- Purpose: the fixed axle on which a wheel-carrying arm of a mobile robot swings by 3.3° either way.
- Datum: outer face of the inner chassis wall, measured outward along the axis.
- Inner wall: 6 thick, from -6 to 0, with a 12 mm reamed hole.
- Outer sill: 6 thick, from 107 to 113, with a 20 mm reamed hole in line. A cover panel lies flat on its outside.
- Two lined bushes of 20 mm bore run on the part between the plates.
- It goes in from outside, through the sill, before the panel is fitted. With the panel on, only the wall's inner side can be reached with a tool. The panel is held by screws, and comes off when the part has to come out.
- It must not turn or creep, and must come out again after years of service.
- Load: 2,600 N across the axis in the hardest stop.
- Number: 200 a year.

The load could sit anywhere between the plates. At mid-span it gives 2,600 x 107 / 4 / 785 = 89 MPa in a 20 mm round, which C45 carries without hardening. I turn the pin to 19.96 mm, so that it slides through sill and bushes.

At the wall it steps down to an 11.98 mm spigot. The shoulder rests on the wall's face, and an M6 screw with a heavy washer draws it tight from inside. The spigot is 5.7 mm long in the 6 mm wall, so the washer clamps the wall and not the spigot's end.

The body is 112.7 mm long and ends 0.3 mm inside the sill's outer face, which keeps the panel flat. That end has an M6 thread too, 15 mm deep like the first, for a puller. Chamfers of 1 mm on the body and 0.5 mm on the spigot find the holes.

The part in CadQuery (millimetres):

```python
"""Pivot pin. From its shoulder, which a screw draws against the wall; its other end lies in the sill, and is tapped for a puller."""

import cadquery as cq

LEAD_IN = 0.5
BODY_Y = 275
SKIN = 2
PLATE_T = 6
INSIDE_Y = BODY_Y - SKIN
WALL_Y = 154
PIN_D = 20
PIN_PLAY = 0.04
PIN_SPIGOT = 12
SPIGOT_PLAY = 0.02
PIN_SHORT = 0.3
PIN_TAP = 15
PIN_SPAN = INSIDE_Y - WALL_Y - 2 * PLATE_T  # from the wall to the sill

pin = (
    cq.Workplane("XY")
    .circle((PIN_D - PIN_PLAY) / 2)
    .extrude(PIN_SPAN + PLATE_T - PIN_SHORT)
    .edges("%CIRCLE")
    .chamfer(1)
    .faces("<Z")
    .workplane()
    .circle((PIN_SPIGOT - SPIGOT_PLAY) / 2)
    .extrude(PLATE_T - PIN_SHORT)
    .faces("<Z")
    .edges()
    .chamfer(LEAD_IN)
)
pin = pin.faces("<Z").workplane().hole(6, PIN_TAP)
pin = pin.faces(">Z").workplane().hole(6, PIN_TAP)

result = pin
```
